Design the rigid core of a soft finned wheel, 60 mm in diameter, which scrubs the floor of a spa and carries the nose of a cleaning robot; the soft plastic is moulded straight onto this core, over its inner 16.4 mm: a closed band on the first 4.5 mm, then eleven separate fins, 1.75 mm thick on average. Measured outwards from the face where a gear's hub of 11.9 mm diameter supports it, the core slides on a hexagon shaft of 6 mm across flats that ends at 11.9 mm and has an M3 thread in its end for a screw 10 mm long with a head of 5.7 mm. It transmits up to 0.41 N m in chlorinated water at 40 °C, and 60,000 a year are required.

The core has to key onto the shaft, take the screw's clamping force and give the soft plastic a firm seat. Injection-moulded ABS does this and bonds with a TPU overmould.

The hexagon socket is 6.15 mm across flats and 12.2 mm deep, 0.3 mm deeper than the shaft reaches, so the screw pulls the core onto the gear's hub. A 2.4 mm wall carries the screw, whose head sits in a 6.4 mm well.

Outside, the core is a cone, 26 mm across at the inner end and 21 mm at the outer, 19 mm long. The soft wheel's band covers about 360 mm² of it and the feet of the fins about 230 mm², at a mean radius of 12.3 mm, so 0.41 N m shears the bond by only 0.06 MPa.

A solid cone would sink and warp. A ring-shaped hollow leaves a 2 mm shell round a central boss. It opens towards the gear, so the core sits on the second mould's core while the fins are moulded.

The model, in build123d:

```python
"""Fin hub."""

import math
from build123d import *

def slope(angle):
    return math.tan(math.radians(angle))


WALL = 2.4
THIN = 2.0
DRAFT, FINE_DRAFT = 1.0, 0.6
GAP = 0.3
CLEAR = 3.3
WELL = 6.4
HEX = 6
HEX_END = 109.7
FIN_X = 97.8
FIN_HUB_LONG = 19
FIN_HUB_R = (13, 10.5)
BASE = (Align.CENTER, Align.CENTER, Align.MIN)
TOP = (Align.CENTER, Align.CENTER, Align.MAX)


def lean(depth, angle=DRAFT):
    return abs(depth) * slope(angle)


def level(z):
    return Plane.XY.offset(z)


def post(plane, places, d, height, mode=Mode.ADD, draft=DRAFT):
    """Drafted bosses or cored holes, d across at the tip; a negative height goes against the plane's normal."""
    root, tip = d / 2 + lean(height, draft), d / 2
    with Locations(plane), Locations(*places):
        if not draft:
            Cylinder(tip, abs(height), align=BASE if height > 0 else TOP, mode=mode)
        elif height > 0:
            Cone(root, tip, height, align=BASE, mode=mode)
        else:
            Cone(tip, root, -height, align=TOP, mode=mode)


def bore(plane, places, d, depth, draft=0):
    post(plane, places, d, depth, Mode.SUBTRACT, draft)


def outline(points, plane=Plane.XY):
    """A closed polygon; a third number rounds that corner."""
    with BuildSketch(plane) as sketch:
        with BuildLine():
            Polyline(*[p[:2] for p in points], close=True)
        make_face()
        for u, v, radius in (p for p in points if len(p) > 2):
            fillet(sketch.vertices().sort_by_distance((u, v, 0))[0], radius)
    face = sketch.sketch.face()
    return face if face.normal_at().dot(plane.z_dir) > 0 else -face


def turned(points, mode=Mode.ADD, plane=Plane.XY, arc=360):
    """A profile of (radius, height) revolved about the plane's normal."""
    revolve(outline(points, Plane(plane.origin, x_dir=plane.x_dir, z_dir=-plane.y_dir)), Axis(plane.origin, plane.z_dir), arc, mode=mode)


def hexagon(flats, z, height, mode=Mode.ADD):
    """A drafted hexagon with its corners on x, that wide at the tip."""
    with BuildPart() as prism:
        for at, grow in ((z, lean(height, FINE_DRAFT)), (z + height, 0)):
            with BuildSketch(level(at)):
                RegularPolygon(flats / 2 + grow, 6, major_radius=False)
        loft(ruled=True)
    add(prism.part, mode=mode)


FIN_SCREW_Z = HEX_END + GAP + WALL - FIN_X

root, tip = FIN_HUB_R
socket = FIN_SCREW_Z - WALL
with BuildPart() as hub:
    turned([(0, 0), (5.4, 0), (5.6, FIN_HUB_LONG - THIN), (tip - 1.9, FIN_HUB_LONG - THIN), (root - THIN, 0), (root, 0), (tip, FIN_HUB_LONG, 2), (WELL / 2 + 0.1, FIN_HUB_LONG), (WELL / 2, FIN_SCREW_Z), (0, FIN_SCREW_Z)])
    hexagon(HEX + 0.15, 0, socket, Mode.SUBTRACT)
    bore(level(socket), [(0, 0)], CLEAR, WALL)

result = hub.part
```
